Cable looms and air hoses run along the inner walls, roof and one door of an acid cabinet, and this mount holds a loom of 4 to 11 mm diameter parallel to a panel with an ordinary cable tie. The panels are polypropylene, 10 to 15 mm thick, and must not be pierced for it, since they keep fumes and spray in their own rooms. The mount carries little more than the cables' weight, in traces of acid fumes at 5 to 40 °C, and with 50 in each cabinet 3000 are needed a year.

The brief asks for 3000 small anchor points a year that leave the panels whole. I rout them from 10 mm PP offcuts of the panels, because PP can be hot-air welded to a PP panel without a screw hole.

Each is 30 mm long and 12 mm high. The loom lies lengthwise on top, and a 16 x 6 mm slot runs across beneath it for the tie. Above the slot 3 mm of plastic remains for the tie to grip. Another 3 mm below it keeps the foot closed, so that it can be welded along its full 30 mm.

Both top corners are rounded to 5 mm, because the loom bends away there and a sharp edge would chafe it. Outline and slot are both cut straight through the sheet, so one setup makes the whole part.

The model, in build123d:

```python
"""Tie bridge."""

from build123d import *

SHEET = 10  # PP panels and doors
CUTTER_R = 5  # rounds the two top corners; the slot needs a cutter of 6 mm diameter at most
BRIDGE_L = 30
BRIDGE_H = 12
TIE_SLOT = (16, 6)
CUT = Mode.SUBTRACT
height = BRIDGE_H

with BuildPart() as mount:
    with BuildSketch() as outline:
        Rectangle(BRIDGE_L, height, align=(Align.CENTER, Align.MIN))
        fillet(outline.vertices().group_by(Axis.Y)[-1], CUTTER_R)
        with Locations((0, height - TIE_SLOT[1])):
            SlotOverall(*TIE_SLOT, mode=CUT)
    extrude(amount=SHEET / 2, both=True)

result = mount.part
```
